Two scissor halves turn on each other about this part, and a nut on it sets how hard the blades press. Heights are from the shear plane, in mm.

- Lower half: turns on the part in a 4 mm bore from -2.5 to -0.2. A bought nylon washer, 4.3 x 8 x 0.5, lies under it in an 8.3 recess.
- Upper half: a 3.2 square hole from 0.2 to 1.6. The part must not turn in it.
- Click plate: 0.2 thick on top of that, with the same square, corners R0.5.
- Nut: M3 x 0.35, threaded from 2.5 to 5.15, with a 4.1 bore below that.
- All of these but the washer and lower half go on from above.
- No shoulder may touch the upper half.
- Load: up to 410 N across the pivot and about 44 N along it.
- Oiled; exposed to disinfectant.

Everything above the lower half has to pass over the thread, so the sizes step down: journal 3.95 mm, square 3.15 mm, thread 3 mm. The square runs from -0.2 to 2.2 mm, through the upper half and the click plate and into the nut's bore. It stops the screw turning, so the 8 mm head can be plain, with no slot.

The journal ends at -0.2 mm, 0.4 mm short of the upper half, so the nut's pull goes into the blades and not into a shoulder. Its bearing pressure is 410 / (3.95 x 2.3) = 45 MPa.

It is turned from 420 stainless and the square is milled. Then it is hardened to 48 HRC against wear, and the journal is ground. A 2.5 mm relief behind the thread lets the threading tool run out. The end is domed, because it shows in the middle of the nut.

The part in CadQuery (millimetres):

```python
"""Pivot screw."""

import math

import cadquery as cq

HEAD_FLOOR = 2.5
TENSION = 0.045
DISH_DEPTH = 0.2
JOURNAL_D = 3.95
SQUARE = 3.15
SQUARE_END = 2.2
THREAD_D = 3
THREAD_L = 2
RELIEF_D, RELIEF_W = 2.5, 0.95
SCREW_DOME = 0.3
HEAD_D, HEAD_H = 8, 1.5
WASHER_T = 0.5
CHAMFER = 0.2
WASHER_Z = -HEAD_FLOOR - WASHER_T
HEAD_Z = WASHER_Z + TENSION
JOURNAL_END = -DISH_DEPTH
SCREW_END = SQUARE_END + RELIEF_W + THREAD_L

top, r = HEAD_Z - HEAD_H, THREAD_D / 2
dome_r = (r**2 + SCREW_DOME**2) / (2 * SCREW_DOME)
dome_mid = SCREW_END + SCREW_DOME - dome_r + math.sqrt(dome_r**2 - (r / 2) ** 2)

screw = (
    cq.Workplane("XZ")
    .moveTo(0, top)
    .lineTo(HEAD_D / 2 - CHAMFER, top)
    .lineTo(HEAD_D / 2, top + CHAMFER)
    .lineTo(HEAD_D / 2, HEAD_Z)
    .lineTo(JOURNAL_D / 2, HEAD_Z)
    .lineTo(JOURNAL_D / 2, SQUARE_END - CHAMFER)
    .lineTo(JOURNAL_D / 2 - CHAMFER, SQUARE_END)
    .lineTo(RELIEF_D / 2, SQUARE_END)
    .lineTo(RELIEF_D / 2, SQUARE_END + RELIEF_W)
    .lineTo(r, SQUARE_END + RELIEF_W)
    .lineTo(r, SCREW_END)
    .threePointArc((r / 2, dome_mid), (0, SCREW_END + SCREW_DOME))
    .close()
    .revolve(360, (0, 0, 0), (0, 1, 0))
)

square_cut = (
    cq.Workplane("XY", origin=(0, 0, JOURNAL_END))
    .circle(JOURNAL_D)
    .rect(SQUARE, SQUARE)
    .extrude(SQUARE_END - JOURNAL_END)
)

result = screw.cut(square_cut)
```
